A docking station fills a cleaning robot with fresh water. This part takes the water from the station's valve up to the spout, past a bay with mains equipment, so a leak on the way is not acceptable.

Coordinates are (y, z): y rearward from the station's front face, z up from the floor, all on the middle plane.
- Flow: 6 L/min from the tap, open at the outlet.
- Outlet: level, just behind a slotted lip at y -146. The slot is 10 mm high, centred at z 804.5.
- The spout's floor, top face at z 798.5, carries this part up to the station's 1.5 mm front sheet.
- The mains bay starts at y 45 and reaches down to z 423.5. Everything must pass in front of it and below it.
- Inlet: the valve's 10 mm stub points forward at z 392 and ends at y 109. A short hose bridges the gap.
- 300 a year.

No leak beside the mains bay means no joint there, so the whole run is one bent tube: forward along the spout, down in front of the bay, and back beneath it. Stainless 304 stays clean in fresh water and can be welded to the spout and the bay's wall.

A 12 × 1 mm tube has a 10 mm bore, which matches the lip's slot and carries 6 L/min at 1.3 m/s. Lying on the spout's floor, its centre is at z 804.5, level with the slot, and it ends 0.5 mm behind the lip.

Both bends have a 30 mm radius. The down leg stands against the bay's wall, centred at y 39, so the upper bend starts at y 9. The tube therefore passes the front sheet straight, through a plain round hole. Below the bay it turns back at z 392 and ends at y 85, with 16 mm of straight tube for the hose. The developed length is about 617 mm.

The model, in CadQuery:

```python
"""Fill pipe."""

import cadquery as cq

SHEET = 1.5
HOOD_L = 150
HOOD_FLOOR_Z = 797
DRY_Y = 45
PIPE, PIPE_R, PIPE_Y, PIPE_LOW_Z = (12, 1), 30, (-HOOD_L + 4.5, 85), 392
PIPE_Z, PIPE_DOWN_Y = HOOD_FLOOR_Z + SHEET + PIPE[0] / 2, DRY_Y - PIPE[0] / 2

path = (
    cq.Workplane("YZ")
    .moveTo(PIPE_Y[0], PIPE_Z)
    .lineTo(PIPE_DOWN_Y - PIPE_R, PIPE_Z)
    .tangentArcPoint((PIPE_DOWN_Y, PIPE_Z - PIPE_R), relative=False)
    .lineTo(PIPE_DOWN_Y, PIPE_LOW_Z + PIPE_R)
    .tangentArcPoint((PIPE_DOWN_Y + PIPE_R, PIPE_LOW_Z), relative=False)
    .lineTo(PIPE_Y[1], PIPE_LOW_Z)
    .wire()
)
pipe = (
    cq.Workplane("ZX", origin=(0, PIPE_Y[0], PIPE_Z))
    .circle(PIPE[0] / 2)
    .circle(PIPE[0] / 2 - PIPE[1])
    .sweep(path)
)

result = pipe
```
